The wheel of a small robot car hangs on this shaft, which also carries the gearbox's last gear. Datum: z along the shaft, 0 at the middle of the case.
- Case 18.8 thick, with plain plastic bearings in both walls; the wall on the wheel's side begins at z 8.1 and its boss ends at z 10.2.
- Both ends stand 9 out of the case and fit standard hobby wheels: 5.4 across, 3.7 over two flats.
- Driven at 8:3 by a 12-tooth nylon pinion, module 0.5, 20 degrees, shifted +0.45, on an axis 11.25 away, at z 5.0 to 8.0.
- A loose gear runs on the shaft from z -1.4 to 5.2. A boss in the case backs it at z -1.5.
- Wheel load: 6.4 N at z 27.1, plus 4.5 N sideways at 33 radius. Torque to 0.095 N m, 190 rpm.
- 40,000 a year, greased.

Gear and shaft are one acetal moulding, so no joint has to carry the torque. The ratio gives 32 teeth, 2.4 wide.

Bending is worst where the wheel-side flats begin, at z 10.4: 6.4 × 16.7 + 4.5 × 33 = 255 N mm. The double-flat section has about 10 mm³, so it sees 26 MPa, under half of acetal's yield. But this stress reverses at every turn, and acetal bears only about 30 MPa for a million turns, which is 88 hours at 190 rpm. The sharp corner where the flats begin uses up that margin. It must get a 0.4 radius, but even this raises the stress there about 1.7 times, to 44 MPa. So shafts cut from acetal rod with this radius must be run under the full wheel load before the mould is made. If they crack, the wheel-side core must be made straight, for a pressed-in 2 mm hardened steel pin that takes three quarters of the bending.

The mould parts at the gear's inner face, z 5.3. From there the shaft narrows 0.6 degrees a side both ways: from 5.9 under the loose gear, and from 5.6 in the wheel-side bearing. The taper releases it from the mould. The flats taper too, by 0.17 to their ends, so the grip of existing wheels needs a test. A collar of 4 mm radius beside the gear takes outward thrust against the case wall, with 0.1 of play. Inward thrust goes from the gear's inner face through the loose gear to the boss behind it.

A solid shaft would sink and bend as it cools, so 2 mm cores enter from both ends and leave a 2 mm web in the middle.  The ends are chamfered 0.3, to start the wheel.

The model, in CadQuery:

```python
"""Output shaft."""

import math
import cadquery as cq

SIDES = (-1, 1)
PIN_DRAFT = 0.6
BOX_HALF_T = 9.4
BOX_WALL = 1.3
MODULE, PRESSURE, TOOTH_THINNING = 0.5, 20, 0.05
OUTPUT = 32
SHIFT = {OUTPUT: 0.09}
ADDENDUM, DEDENDUM = {OUTPUT: 1.15}, 1.35
OUTPUT_Z, OUTPUT_T = 5.3, 2.4
END_PLAY = 0.1
SHAFT_D, SHAFT_FLATS, SHAFT_OUT = 5.4, 3.7, 9  # the TT motor's double-flat shaft
SHAFT_END, FLATS_Z = BOX_HALF_T + SHAFT_OUT, BOX_HALF_T + 1
JOURNAL_D, SEAT_D, SHAFT_CORE_D = 5.6, 5.9, 2


def polar(r, degrees):
    return r * math.cos(math.radians(degrees)), r * math.sin(math.radians(degrees))


def involute(angle):
    return math.tan(angle) - angle


def half_tooth(teeth):
    """Half a tooth's angle at the base circle, in radians."""
    pressure = math.radians(PRESSURE)
    return (math.pi / 2 + 2 * SHIFT.get(teeth, 0) * math.tan(pressure) - TOOTH_THINNING / MODULE) / teeth + involute(pressure)


def gear_outline(teeth, z, phase=0):
    """An involute spur gear with a tooth on +x, turned by phase tooth pitches."""
    pitch_r, shift = MODULE * teeth / 2, MODULE * SHIFT.get(teeth, 0)
    base_r = pitch_r * math.cos(math.radians(PRESSURE))
    tip_r = pitch_r + shift + MODULE * ADDENDUM[teeth]
    root_r = pitch_r + shift - DEDENDUM * MODULE
    start_r = max(base_r, root_r)
    flank = [(r, math.degrees(half_tooth(teeth) - involute(math.acos(base_r / r)))) for r in (start_r, (2 * start_r + tip_r) / 3, tip_r)]
    step = 360 / teeth
    outline = cq.Workplane("XY", origin=(0, 0, z))
    for k in range(teeth):
        middle = (k + phase) * step
        rising, falling = [[polar(r, middle + side * half) for r, half in flank] for side in SIDES]
        root_in, root_out = [polar(root_r, middle + side * flank[0][1]) for side in SIDES]
        outline = outline.lineTo(*root_in) if k else outline.moveTo(*root_in)
        if root_r < start_r:
            outline = outline.lineTo(*rising[0])
        outline = outline.threePointArc(rising[1], rising[2]).lineTo(*falling[2]).threePointArc(falling[1], falling[0])
        if root_r < start_r:
            outline = outline.lineTo(*root_out)
    return outline.close()


def double_flat(d, flats, z):
    r, x = d / 2, flats / 2
    y = math.sqrt(r**2 - x**2)
    return (
        cq.Workplane("XY", origin=(0, 0, z))
        .moveTo(x, -y)
        .lineTo(x, y)
        .threePointArc((0, r), (-x, y))
        .lineTo(-x, -y)
        .threePointArc((0, -r), (x, -y))
        .close()
    )


def drafted_pin(d, z0, z1):
    """A round pin of d at z0, which narrows toward z1."""
    return cq.Workplane("XY", origin=(0, 0, z0)).circle(d / 2).extrude(z1 - z0, taper=PIN_DRAFT)


collar_z = BOX_HALF_T - BOX_WALL - END_PLAY
shaft = gear_outline(OUTPUT, OUTPUT_Z, 0.5).extrude(OUTPUT_T)
shaft = shaft.union(cq.Workplane("XY", origin=(0, 0, OUTPUT_Z)).circle(4).extrude(collar_z - OUTPUT_Z))  # thrust collar
for side, d, root in ((1, JOURNAL_D, collar_z), (-1, SEAT_D, OUTPUT_Z)):
    shaft = shaft.union(drafted_pin(d, root, side * FLATS_Z))
    shaft = shaft.union(
        double_flat(SHAFT_D, SHAFT_FLATS, side * FLATS_Z).extrude(side * (SHAFT_END - FLATS_Z), taper=PIN_DRAFT)
    )
shaft = shaft.faces("<Z or >Z").edges().chamfer(0.3)
for side in SIDES:  # cored from both ends, to keep the wall even
    shaft = shaft.cut(drafted_pin(SHAFT_CORE_D, side * SHAFT_END, side))

result = shaft
```
